Customers will clamp housings and manifolds to the face of our tilting rotary table, and we need the plate that carries them. The work face should be at least 120 mm across and take 12 mm T-nuts (ISO 299) and 40 mm centring plugs. Bar of 30 mm passes through the middle.

The plate mounts on the spindle's nose, whose face is the datum. The nose is 90 mm across, with a 55 mm bore 12 mm deep. It has eight M8 threads on a 72 mm circle, 14 degrees either side of each diagonal. With the head level, the nose stands 210 mm above the machine table, and the work face may stand at most 260 mm above it.

Work weighs up to 30 kg. Cuts press with 3,500 N squarely anywhere on the face and twist it with 500 N m, in flood coolant. Quantity: 300 a year.

T-slots and screws share the small area over a 90 mm nose, and that sets the layout. The plate is turned from C45 steel, two crossing T-slots are milled, and the work face is ground last.

At 135 mm across it exceeds the 120 mm asked. It is 25 mm thick: the slots are 20 mm deep with a 19 × 8 mm head, which leaves a 12 mm lip over the T-nuts and a 5 mm floor. They are open at the rim, so nuts slide in from the side.

The screws straddle the diagonals, and their holes stay 4.5 mm clear of the slot heads. Counterbores 10 mm deep keep the screw heads below the work face. Each screw's friction passes on 500 N m / 0.036 m / 8 = 1.7 kN.

A 6 mm long spigot, 0.03 mm under the nose's 55 mm bore, centres the plate. The 40 mm bore takes the plugs.

The part in CadQuery (millimetres):

```python
"""Faceplate, drawn face down: z = 0 is the nose's face, z runs into the nose, and the work face is at z = -25."""

import math
import cadquery as cq

EDGE = 0.5
PLAY = 0.03


def polar(r, angles):
    return [(r * math.cos(math.radians(a)), r * math.sin(math.radians(a))) for a in angles]


FACEPLATE = [(135, -25, 0), (55 - PLAY, 0, 6)], [(40, -25, 6)]
T_SLOT = dict(throat=12, head=19, head_height=8, floor=20)  # ISO 299 T-slot 12
CORNERS = range(45, 360, 90)
FACEPLATE_HOLES = polar(36, [a + b for a in CORNERS for b in (-14, 14)])

(d, face, shoulder), (spigot, _, end) = FACEPLATE[0]
bore = FACEPLATE[1][0][0]

plate = (
    cq.Workplane("XZ")
    .polyline([
        (bore / 2 + EDGE, face),
        (d / 2 - EDGE, face),
        (d / 2, face + EDGE),
        (d / 2, shoulder - EDGE),
        (d / 2 - EDGE, shoulder),
        (spigot / 2, shoulder),
        (spigot / 2, end - EDGE),
        (spigot / 2 - EDGE, end),
        (bore / 2 + EDGE, end),
        (bore / 2, end - EDGE),
        (bore / 2, face + EDGE),
    ])
    .close()
    .revolve(360, (0, 0), (0, 1))
    .faces("<Z")
    .workplane(origin=(0, 0, face))
    .pushPoints(FACEPLATE_HOLES)
    .cboreHole(9, 14, 10)
)

slot = (
    cq.Workplane("XY", origin=(0, 0, face))
    .box(d + 2, T_SLOT["throat"], T_SLOT["floor"], centered=(True, True, False))
    .union(
        cq.Workplane("XY", origin=(0, 0, face + T_SLOT["floor"] - T_SLOT["head_height"]))
        .box(d + 2, T_SLOT["head"], T_SLOT["head_height"], centered=(True, True, False))
    )
)
for a in (0, 90):
    plate = plate.cut(slot.rotate((0, 0, 0), (0, 0, 1), a))

result = plate
```
